Last gear of a floor robot's side-brush drive; it also carries the brush. Datum: the brush's upright axis, heights in mm above the floor.
- Driven by an acetal pinion of module 0.5 with 13 teeth, profile shift +0.3, at 14.25 centre distance, between heights 27.8 and 32.3. Other gears pass over this one from height 31.7 up.
- Bearing: a plain bore in the plastic case, 8.2 across at height 27.6, narrowing by 0.5° per side down to its end at 10.2.
- Brush: drops on from below, is turned positively between heights 9.9 and 5.6 within a 5.35 square socket, and is held by a 2.2 thread-forming screw.
- 150 rpm; 0.04 N m running, 0.2 N m when hair jams it.
- Greased inside, dusty below. 200,000 a year.

Gear, shaft and drive square are one PA6 moulding, so nothing can slip between them. PA6 also runs well against the acetal pinion.

The centre distance calls for 44 teeth, shifted −0.3 to match. The face is 3 mm wide and leaves 0.9 mm under the gears above. A jam puts 0.2 / 0.011 = 18 N on the teeth, which the shift and the backlash leave 0.88 mm thick at the root. At the tip of a single tooth, with a lever of 1.05 mm, that would make 6 · 18 · 1.05 / (3 · 0.88²) = 49 MPa, about the yield of moist PA6. But a second pair of teeth shares the load there; a tooth carries alone only up to a lever of 0.73 mm, which makes 34 MPa and is bearable for a moment. A sharp root would be a notch there, which invites cracks, so the roots have a radius of 0.15 mm, which these sums leave out. It ends 0.14 mm above the root, and the pinion's tips touch the flanks no lower than 0.4 mm above it.

The shaft is 8 mm at the gear and tapers by the same 0.5° as its bore. It therefore leaves the mould freely and still has an even 0.2 mm of play over its length.

Below it a 5.2 mm square turns the brush, with a pilot hole 9 mm deep for the screw. From above the shaft is cored out to 4.6 mm, and the gear is dished to a 1.6 mm web, to keep the walls even at 1.6 to 1.7 mm. Around the pilot hole, from height 9.9 to 15.8, the shaft's wall is still 3 mm; it shrinks more there, so the mould must be corrected for the shaft's size after the first shots.

CAD program (FreeCAD, mm):

```python
"""Side gear."""

import math
import FreeCAD as App
import Part
from FreeCAD import Vector

THIN = 1.6
DRAFT = 0.6
SMALL_PILOT_D = 1.7
PILOT_DEPTH = 9
SIDE_LAST = (0.5, 13, 44)
SHIFT = 0.3
BACKLASH = 0.12
TOOTH_ROOT_R = 0.15
GEAR_T = 3
HUB_Z = (4, 9.9)
SIDE_GEAR_Z = (27.8, 31.7)
SIDE_SHAFT_D = 8
SIDE_SQUARE = 5.2


def rad(degrees):
    return math.radians(degrees)


def polar(r, degrees, about=(0, 0)):
    return about[0] + r * math.cos(rad(degrees)), about[1] + r * math.sin(rad(degrees))


def lean(height, draft=DRAFT):
    """How far a drafted wall draws in over that height."""
    return height * math.tan(rad(draft))


def rounded_square(size, r, z):
    """A square wire about the Z axis, with rounded corners."""
    reach = (size / 2 - r) * math.sqrt(2)
    edges = []
    for turn in (0, 90, 180, 270):
        centre, following = polar(reach, turn + 45), polar(reach, turn + 135)
        arc = [Vector(*polar(r, turn + a, centre), z) for a in (0, 45, 90)]
        edges.append(Part.Arc(*arc).toShape())
        edges.append(Part.LineSegment(arc[-1], Vector(*polar(r, turn + 90, following), z)).toShape())
    return Part.Wire(edges)


def cone(d, z0, z1, draft=DRAFT):
    """A round solid that has the diameter d at z0 and draws in by the draft toward z1."""
    height = abs(z1 - z0)
    direction = Vector(0, 0, 1 if z1 > z0 else -1)
    return Part.makeCone(d / 2, d / 2 - lean(height, draft), height, Vector(0, 0, z0), direction)


def pilot(d, z0, z1):
    """A drafted hole for a thread-forming screw, from its mouth at z0; d is its mean size."""
    return cone(d + lean(abs(z1 - z0)), z0, z1)


def teeth(module, count, shift):
    """A spur gear's outline, 20 degrees, with a tooth on +x."""
    pressure, pitch_r = rad(20), module * count / 2
    base, tip, root = pitch_r * math.cos(pressure), pitch_r + module * (1 + shift), pitch_r - module * (1.25 - shift)

    def half(r):
        roll = math.acos(min(base / r, 1))
        thick = math.pi / 2 + 2 * shift * math.tan(pressure) - BACKLASH
        return math.degrees(thick / count + math.tan(pressure) - pressure - math.tan(roll) + roll)

    radii = root, (root + tip) / 2, tip
    edges = []
    for a in (360 * k / count for k in range(count)):
        rising = [Vector(*polar(r, a - half(r)), 0) for r in radii]
        falling = [Vector(*polar(r, a + half(r)), 0) for r in radii[::-1]]
        following = Vector(*polar(root, a + 360 / count - half(root)), 0)
        edges += [
            Part.Arc(*rising).toShape(),
            Part.LineSegment(rising[-1], falling[0]).toShape(),
            Part.Arc(*falling).toShape(),
            Part.LineSegment(falling[-1], following).toShape(),
        ]
    return Part.Face(Part.Wire(edges))


# The output gear with its shaft and square
z, end = SIDE_GEAR_Z[0], HUB_Z[0] + THIN
gear = teeth(SIDE_LAST[0], SIDE_LAST[2], -SHIFT).translated(Vector(0, 0, z)).extrude(Vector(0, 0, GEAR_T))

# The teeth's roots are rounded, since a sharp notch there invites cracks
pitch_r = SIDE_LAST[0] * SIDE_LAST[2] / 2
upright = [e for e in gear.Edges if abs(e.CenterOfMass.z - (z + GEAR_T / 2)) < 0.01]
gear = gear.makeFillet(TOOTH_ROOT_R, [e for e in upright if math.hypot(e.CenterOfMass.x, e.CenterOfMass.y) < pitch_r])
gear = gear.cut(Part.makeCylinder(16.6 / 2, GEAR_T - THIN, Vector(0, 0, z + THIN)))

shaft = cone(SIDE_SHAFT_D, z, HUB_Z[1], 0.5)
inset = lean(HUB_Z[1] - end)
square = Part.makeLoft([
    rounded_square(SIDE_SQUARE - 2 * inset, 0.5 - inset, end),
    rounded_square(SIDE_SQUARE, 0.5, HUB_Z[1]),
], True, True)
body = gear.multiFuse([shaft, square]).removeSplitter()

body = body.cut(cone(SIDE_SHAFT_D - 3.4, z + THIN, end + PILOT_DEPTH + 1.2))
body = body.cut(pilot(SMALL_PILOT_D, end, end + PILOT_DEPTH))

result = body
Part.show(result)
```
